Needed: 30,000 pinions a year for the last and heaviest mesh of a servo, passing 2.9 N·m at stall and turning about 2.7 times for each turn of the output. Measured along its axis from one end, the pinion must turn as one with a case-hardened wheel between 0 and 3.5 mm, whose hole can be broached to suit, and must drive a 35-tooth output wheel of module 0.7, without profile shift, between 4.1 and 10.6 mm, at 17.07 mm centres. It runs in grease on a fixed steel shaft 3.97 mm across, between neighbours at -0.1 and 10.8 mm.

Thirteen teeth give 35 / 13 = 2.69. So few would be undercut, so the profile is shifted by +0.4, which also suits the 17.07 mm centres. The tips are then 11.1 mm across and the roots 7.9 mm, leaving almost 2 mm of wall round the 4.00 mm bore.

The tooth load is 2.9 N·m / 4.6 mm = 630 N, and 630 / (6.5 × 0.7 × 0.35) is about 400 MPa. That calls for case-hardened 16MnCr5, turned and hobbed, with the bore ground after hardening.

For the wheel, the first 3.5 mm of the same teeth are turned down to 9.8 mm. They enter a matching toothed hole and carry the torque on their flanks, so the press only has to hold the two together. The shoulder left by the full teeth stops the wheel. Because the wheel is hard, this stub is kept out of the carburising, so that it can yield. The whole pinion is 10.7 mm long, which leaves it 0.2 mm of float.

The model, in build123d:

```python
"""Pinion C."""

import math
from build123d import *

OUTPUT_X = 17.7
FIRST_CENTRES, CENTRES, LAST_CENTRES = 14.4, 15, 17.07
CENTRE_X = OUTPUT_X - LAST_CENTRES
POST_X, MOTOR_X = CENTRE_X - CENTRES, CENTRE_X - FIRST_CENTRES
PINION_C = (0.7, 13, 0.4, 0.02)
PRESSURE_ANGLE = 20
PINION_C_L = 10.7
WHEEL_C_T = 3.5
STUB_C_D = 9.8
SHAFT_BORE = 4
LEAD_IN, SMALL_LEAD_IN = 0.3, 0.15
UP = (Align.CENTER, Align.CENTER, Align.MIN)
DOWN = (Align.CENTER, Align.CENTER, Align.MAX)


def polar(r, degrees):
    return r * math.cos(math.radians(degrees)), r * math.sin(math.radians(degrees))


def bore(places, d, low, high, mode=Mode.SUBTRACT):
    with Locations(*[(x, y, low) for x, y in places]):
        Cylinder(d / 2, high - low, align=UP, mode=mode)


def lead_in(places, d, z, way, size=LEAD_IN):
    """A 45 degree chamfer at the mouth of a hole that opens upward (way 1) or downward (way -1) at z."""
    with Locations(*[(x, y, z) for x, y in places]):
        Cone(*(d / 2, d / 2 + size)[::way], size, align=DOWN if way > 0 else UP, mode=Mode.SUBTRACT)


def turned(outline, mode=Mode.ADD):
    """Revolves an outline of (radius, z) about the z axis."""
    with BuildSketch(Plane.XZ) as section:
        Polygon(*outline, align=None)
    revolve(section.sketch, Axis.Z, mode=mode)


ORIGIN, OUTPUT_AT, CENTRE_AT, POST_AT, MOTOR_AT = ([(x, 0)] for x in (0, OUTPUT_X, CENTRE_X, POST_X, MOTOR_X))


def tip_d(gear):
    module, teeth, shift, _ = gear
    return module * (teeth + 2 + 2 * shift)


def root_d(gear):
    module, teeth, shift, _ = gear
    return module * (teeth - 2.5 + 2 * shift)


def half_tooth(gear, r, thinned):
    """Half the angle that an involute tooth spans at the radius r."""
    module, teeth, shift, _ = gear
    alpha = math.radians(PRESSURE_ANGLE)
    base = module * teeth / 2 * math.cos(alpha)
    roll = math.acos(base / max(r, base))
    thick = module * (math.pi / 2 + 2 * shift * math.tan(alpha)) - thinned
    return math.degrees(thick / (module * teeth) + math.tan(alpha) - alpha - math.tan(roll) + roll)


def gear_outline(gear, outer=None, inner=None, wider=0.0):
    """Involute teeth with round roots between two diameters, the first tooth on +x."""
    teeth, tip, root = gear[1], (outer or tip_d(gear)) / 2, (inner or root_d(gear)) / 2
    foot, thinned = root + gear[0] / 4, gear[3] - wider
    radii = [foot + (tip - foot) * k / 4 for k in range(5)]
    with BuildSketch() as outline:
        with BuildLine():
            for at in (360 / teeth * k for k in range(teeth)):
                rising, falling = ([polar(r, at + side * half_tooth(gear, r, thinned)) for r in radii] for side in (-1, 1))
                Spline(rising)
                ThreePointArc(rising[-1], polar(tip, at), falling[-1])
                Spline(falling[::-1])
                ThreePointArc(falling[0], polar(root, at + 180 / teeth), polar(foot, at + 360 / teeth - half_tooth(gear, foot, thinned)))
        make_face()
    return outline.sketch


gear = PINION_C
length = PINION_C_L
hole = SHAFT_BORE
stub_d = STUB_C_D
stub_l = WHEEL_C_T

with BuildPart() as part:
    extrude(gear_outline(gear), length)
    bore(ORIGIN, hole, 0, length)
    lead_in(ORIGIN, hole, 0, -1, SMALL_LEAD_IN)
    if stub_l:
        turned([(stub_d / 2 - 0.2, 0), (tip_d(gear), 0), (tip_d(gear), stub_l), (stub_d / 2, stub_l), (stub_d / 2, 0.2)], Mode.SUBTRACT)
        lead_in(ORIGIN, hole, length, 1, SMALL_LEAD_IN)

result = part.part
```
